Needed: the last corner of a painting robot's wrist, where a drive turns through 90° by two mitre gears.

Origin at the gears' apex, one axis along z, the other along x. On each axis, 38 mm out, a 70 mm flange is bolted on. It has a 48 mm spigot, 2.8 mm high, and eight M3 screws on a 62 circle, the first at 22.5°. One flange is the wrist's shaft, the other the nose that carries the spray gun. The gears are 35 mm across and must be reachable through the outer corner. A flat lid goes there, square to the line between the axes and 5 mm beyond the apex. From its centre its M3 holes are at (±32.9, ±11.1) and (±10.7, ±26.8), the first figure measured in the plane of the two axes, the second square to it.

Worst moment on a flange is 35 N m. Clean air inside, solvent mist outside, 50 a year.

The shape is a hollow bend with an opening at its corner. Sand casting in A356 aluminium makes that with one core, and a pattern suits 50 a year. Only the two flange faces, with their bores, and the corner flat are milled.

Both legs are 70 mm round, flush with the flanges, and meet in a mitre. The inside is 44 mm, which clears the 35 mm gears by 4.5 mm all round. The 13 mm wall that remains takes the screw threads without separate bosses.

Each face has a 48 mm bore, 3 mm deep, with a lead-in; the 2.8 mm spigot centres there and doesn't touch bottom. Eight M3 threads are 6 mm deep. At 35 N m the most loaded screw sees 4 × 35 / (8 × 0.062) = 282 N.

The room runs out through the corner flat, so the core is supported there and the gears can be reached. Eight M3 threads, 5 mm deep, hold the lid.

The model, in CadQuery:

```python
"""J6 housing."""

from math import cos, radians, sin, sqrt
import cadquery as cq

LEAD_IN = 0.5
PITCH = {3: 0.5, 4: 0.7, 5: 0.8, 6: 1, 8: 1.25, 10: 1.5, 12: 1.75, 16: 2}


def polar(r, angle):
    return r * cos(radians(angle)), r * sin(radians(angle))


def circle_of(d, count, start=0):
    return [polar(d / 2, start + 360 * k / count) for k in range(count)]


def corners(x, y):
    return [(x, y), (-x, y), (-x, -y), (x, -y)]


BEND_2 = dict(d=70, leg=38, room=44, spigot=48, bolts=circle_of(62, 8, 22.5), lid=29)
MITRE = 5
SPIGOT_H = 3

MITRE_FACE = cq.Plane(
    origin=(-MITRE / sqrt(2), 0, -MITRE / sqrt(2)), xDir=(-1, 0, 1), normal=(-1, 0, -1)
)


def bored(points, profile, face):
    """Revolved cutters that go down from a face; the profile is (diameter, depth)."""
    tool = (
        cq.Workplane("XZ")
        .polyline([(d / 2, -z) for d, z in profile])
        .close()
        .revolve(360, (0, 0), (0, 1))
        .val()
    )
    return face.pushPoints(points).eachpoint(lambda at: tool.moved(at), useLocalCoordinates=True)


def tapped(points, m, depth, face):
    """Blind threads from a face; the tap drill goes two pitches further."""
    core = round(m - PITCH[m] + 0.01, 1)
    drill = depth + 2 * PITCH[m]
    return bored(points, [(0, 0), (m, 0), (m, depth), (core, depth), (core, drill), (0, drill + 0.3 * core)], face)


def fitted(at, d, depth, face):
    """A bored fit with its lead-in."""
    return bored([at], [(0, 0), (d + 2 * LEAD_IN, 0), (d, LEAD_IN), (d, depth), (0, depth)], face)


def mitred(d, leg, cut):
    """Two legs, along z and x, that meet in a mitre; the outer corner is cut off."""
    k = -cut / sqrt(2)
    wedge = (
        cq.Workplane("XZ")
        .polyline([(k, k), (d, d), (2 * k - d, d)])
        .close()
        .extrude(d, both=True)
    )
    return (
        cq.Workplane("XY", origin=(0, 0, -d))
        .circle(d / 2)
        .extrude(d + leg)
        .intersect(wedge)
        .mirror((-1, 0, 1), (0, 0, 0), union=True)
    )


def lid_screws(bend):
    return [at for x, y in circle_of(2 * bend["lid"], 8, 22.5)[:2] for at in corners(round(x * sqrt(2) - MITRE, 1), round(y, 1))]


bend = BEND_2

leg = bend["leg"]
body = mitred(bend["d"], leg, MITRE).cut(mitred(bend["room"], leg + 1, MITRE + 1))
for plane in ("XY", "YZ"):
    face = cq.Workplane(plane).workplane(offset=leg)
    body = body.cut(fitted((0, 0), bend["spigot"], SPIGOT_H, face))
    body = body.cut(tapped(bend["bolts"], 3, 6, face))
body = body.cut(tapped(lid_screws(bend), 3, 5, cq.Workplane(MITRE_FACE)))

result = body
```
